The little finger of an air-driven therapy glove ends in this piece, which starts at a seam 12 mm behind the finger's end joint and covers the 21.5 mm beyond it. The finger measures 19 by 17 mm at the seam, 18 by 15.5 mm at the joint and 17 by 13.5 mm at the pad, bends there by up to 60°, and rests 8° bent. Metal feet 9 mm wide and a 6 mm tape are stitched along the middle of its back; under vacuum a bellows between the heads of the feet's posts, 14 mm up, pulls the tip toward the wrist to straighten the finger, with 4.5 N at rest and about 8 N at full bend, where its stretched folds pull too, and 5,000 tips are needed a year.

The pull toward the wrist settles the form. An open end would slide back along the finger, while a closed one bears on the fingertip and straightens the finger.

A seam at the tip would press on the skin under that pull. The stall is therefore knitted in one piece and set on a finger last, with its 8° resting bend. The fabric is 1 mm thick and stretches with the joint.

Outside, it tapers from 21 by 19 mm at the seam to 19 by 15.5 mm at the pad, and the last 9 mm are rounded. It is about 34.5 mm long. The back has a flat 7 mm wide, so the 6 mm tape lies level; the palm's flat is 4 mm.

The model, in CadQuery:

```python
"""Little stall. The origin lies on the outside of the back, in the middle of the seam, 12 mm behind the end joint; x points to the wrist, z out of the back."""

import math
import cadquery as cq

SPAN = 15
EYE_Z = 14  # the bellows' axis
TAPE_T = 0.5
SEAT = 0.15 - TAPE_T  # crown of the cloth, which the tape dents
FOLDS, PITCH = 5, 2.1  # few folds for its stroke, so their roots lie deeper
BELLOWS_WALL, GROOVE_R = 0.6, 0.2
CREST_R = BELLOWS_WALL + GROOVE_R  # on a straight digit the crests touch, and stop it from bending backward
SHEET = 1
POST_LEAN = 4  # each post leans toward its bellows, so a vented finger rests slightly bent
KNIT = 1
TRIM = 2.5  # how far a stall's last runs on past its rim
FLATS, FULLNESS = {1: 7, -1: 4}, 0.6  # the flat of a digit's back (1) and of its palm (-1); how full the shoulders beside them are
RIM, TIP = -7.5, 18
GIRTHS = (21, 19), (20, 17.5), (19, 15.5)  # width and depth outside, at the rim, knuckle and pad
TIP_ROUND = 9  # the length of a rounded tip
WIDE_STEP = 3


def place(x=0, z=0, turn=0):
    return cq.Location((x, 0, z), (0, 1, 0), turn)


def point(frame, x=0, y=0, z=0):
    return cq.Vector((frame * cq.Location((x, y, z))).toTuple()[0])


def mix(a, b, share):
    return a + (b - a) * share


# From the eye of a bellows' rear post to that of its front post
ACROSS_BELLOWS = SHEET + 2 * CREST_R + (FOLDS - 1) * PITCH


def to_hinge():
    """Along a foot, from under its eye to the middle of the restraint."""
    half = math.radians(POST_LEAN)
    return ACROSS_BELLOWS / 2 / math.cos(half) - (EYE_Z + TAPE_T / 2) * math.tan(half)


def centre(row):
    return sum(row, cq.Vector()) / len(row)


def running(steps):
    """The running total of some steps, from 0."""
    run = [0]
    for step in steps:
        run.append(run[-1] + step)
    return run


def skin(rows):
    """A smooth solid through closed rows of points. Its back and palm are two faces that meet in an edge at two points of each row; the knit has no seam there."""
    count = len(rows[0])
    steps = [sum((row[(k + 1) % count] - row[k]).Length for row in rows) ** 0.7 / len(rows) for k in range(count)]

    def panel(row, first, last):
        spots = [row[k % count] for k in range(first - 1, last + 2)]
        run = running(steps[k % count] for k in range(first - 1, last + 1))

        def rate(i, j):
            return (spots[j] - spots[i]) / (run[j] - run[i])

        tangents = [mix(rate(0, 2), rate(1, 2), 0.1), mix(rate(-3, -1), rate(-3, -2), 0.1)]
        return cq.Edge.makeSpline(spots[1:-1], tangents=tangents, parameters=run[1:-1], scale=False)

    half = count // 2
    return cq.Solid.makeLoft([cq.Wire.assembleEdges([panel(row, 0, half), panel(row, half, count)]) for row in rows])


def bezier(spots, t):
    """The point at t on the smooth curve that these points draw out."""
    while len(spots) > 1:
        spots = [mix(p, q, t) for p, q in zip(spots, spots[1:])]
    return spots[0]


def spread(spots, count):
    """Points at even steps along a line of points."""
    run = running((q - p).Length for p, q in zip(spots, spots[1:]))
    points = []
    for k in range(count):
        s = run[-1] * k / (count - 1)
        i = min(sum(r <= s for r in run), len(run) - 1) - 1
        points.append(mix(spots[i], spots[i + 1], (s - run[i]) / (run[i + 1] - run[i])))
    return points


def ring(at, width, depth):
    """A closed row of points round a digit."""

    def quarter(face, side):
        flat, flank = side * FLATS[face] / 2, side * width / 2
        top, middle = (face - 1) * depth / 2, -depth / 2
        shoulder = [
            point(at, 0, flat, top),
            point(at, 0, mix(flat, flank, FULLNESS), top),
            point(at, 0, flank, mix(middle, top, FULLNESS)),
            point(at, 0, flank, middle),
        ]
        return spread([point(at, 0, 0, top), *(bezier(shoulder, k / 20) for k in range(21))], 6)

    return [*quarter(1, -1)[:0:-1], *quarter(1, 1)[:-1], *quarter(-1, 1)[:0:-1], *quarter(-1, -1)[:-1]]


def stall_rows(wall=0):
    """Closed rows round a stall, wall under its outside, in the frame of its rim. The last ones round off the tip."""
    home = place(-RIM, -SEAT)
    joint = home * place(-SPAN - to_hinge(), -TAPE_T / 2, -POST_LEAN) * place(0, SEAT + TAPE_T / 2)
    end = (
        home
        * place(-SPAN, EYE_Z, -POST_LEAN)
        * place(-ACROSS_BELLOWS, 0, -POST_LEAN)
        * place(TIP_ROUND - TIP, SEAT - EYE_Z)
    )

    body = [
        ring(at * place(0, -wall), width - 2 * wall, depth - 2 * wall)
        for at, (width, depth) in zip((place(), joint, end), GIRTHS)
    ]
    rows = []
    for a, b in zip(body, body[1:]):
        count = max(round((centre(b) - centre(a)).Length / WIDE_STEP), 1)
        rows += [[mix(p, q, k / count) for p, q in zip(a, b)] for k in range(count)]

    middle = centre(body[-1])
    ahead = point(end, -1) - point(end)
    for turn in map(math.radians, (0, 17, 34, 51, 68, 84)):
        rows.append([mix(middle, p, math.cos(turn)) + ahead * ((TIP_ROUND - wall) * math.sin(turn)) for p in body[-1]])
    return rows


def stall_last(past=0):
    """The room in a stall, carried on past its rim."""
    rows = stall_rows(KNIT)
    return skin([[p + cq.Vector(past, 0, 0) for p in rows[0]], *rows])


def make_stall():
    return cq.Workplane(obj=skin(stall_rows())).cut(cq.Workplane(obj=stall_last(TRIM)))


result = make_stall()
```
